The lower electrode of a spot welder sits on a holder that carries 3,500 A continuous and up to 3.2 kN along its axis. Measured from the electrode end, the holder crosses a 40 mm arm in a 22 mm bore centred at 107 mm, is gripped there by a saddle-shaped lock, and must slide at least 80 mm down and 15 mm up for setting. The electrode has a 14.8 mm cone, 1:10 and 16 mm long. At the other end screws a water head with an M14 × 1.5 spigot 18 mm long and a 14 × 1.5 mm O-ring under its face; its 6 mm feed tube runs through to the electrode, and the water returns round it. We build 200 a year.

Since it slides and is gripped anywhere along its length, the outside stays a plain cylinder, ground to 21.95 mm. I turn both ends from hollow bar of CuCr1Zr, which conducts well and keeps its hardness when the electrode heats it.

The 12 mm bore leaves 3 mm all round the feed tube for the returning water. The copper section is then 265 mm², or 13 A/mm², which needs that water. At the mouth of the cone 206 mm² remain, and 3.2 kN gives 16 MPa along the axis. The wedging of the 1:10 taper counts for more: with friction as low as 0.1, 3.2 kN / (0.05 + 0.1) presses 21 kN on the cone's 704 mm², or 30 MPa, and the hoop stress at the mouth is about 80 MPa. Hardened CuCr1Zr yields at about 300 MPa, so the wall holds.

The cone is cut 20 mm deep for an electrode cone of 16 mm, so the electrode wedges on its taper and never bottoms. The other end has the M14 × 1.5 thread, 21 mm deep, and a recess 17.6 mm wide and 1.2 mm deep that squeezes the O-ring.

At 145 mm long, the holder stands 18 mm out of the arm's far side, which is the travel upward.

The part in OpenSCAD (millimetres):

```openscad
// Lower holder, drawn upside down: z runs from the electrode end, the upper one in use, to the water head.

$fn = 96;
eps = 0.01;

SLIDE_PLAY = 0.05;
HOLDER_D = 22;
HOLDER_BORE = 12;
LOWER_HOLDER_L = 145;
// electrode cone 14.8, 1:10
CONE_D = 14.8;
CONE_TAPER = 0.1;
CONE_L = 16;
HEAD_THREAD = 14;
HEAD_PITCH = 1.5;
HEAD_SPIGOT = 18;
POINT = 0.3;  // length of a 118 degree drill point, in diameters

// Flat-bottomed hole, down from z = 0
module flat_hole(d, depth) {
    translate([0, 0, -depth])
        cylinder(d = d, h = depth + eps);
}

// Drilling with a pointed end, down from z = 0
module drill_hole(d, depth) {
    rotate_extrude()
        polygon([
            [0, eps],
            [0, -depth - POINT * d],
            [d / 2, -depth],
            [d / 2, eps]
        ]);
}

// Thread at its nominal diameter, with the drilling under it
module tap_hole(d, depth, pitch) {
    flat_hole(d, depth);
    drill_hole(d - pitch, depth + 3 * pitch);
}

function shaft(d, length, lead) = [
    [d / 2 - lead, 0],
    [d / 2, lead],
    [d / 2, length - lead],
    [d / 2 - lead, length]
];

// From the bore down to the electrode end
HOLDER_CONE = [
    [HOLDER_BORE / 2, CONE_L + 4.4],
    [(CONE_D - CONE_TAPER * (CONE_L + 4)) / 2, CONE_L + 4],
    [CONE_D / 2, 0]
];
HEAD_SEAL_D = 17.6;
HEAD_SEAL_DEPTH = 1.2;

module holder_holes(length) {
    translate([0, 0, length]) {
        flat_hole(HEAD_SEAL_D, HEAD_SEAL_DEPTH);
        tap_hole(HEAD_THREAD, HEAD_SPIGOT + 3, HEAD_PITCH);
    }
}

function holder_profile(length) = shaft(HOLDER_D - SLIDE_PLAY, length, 0.8);

module lower_holder(length) {
    difference() {
        rotate_extrude()
            polygon(concat(
                holder_profile(length),
                [[HOLDER_BORE / 2, length]],
                HOLDER_CONE
            ));
        holder_holes(length);
    }
}

lower_holder(LOWER_HOLDER_L);
```
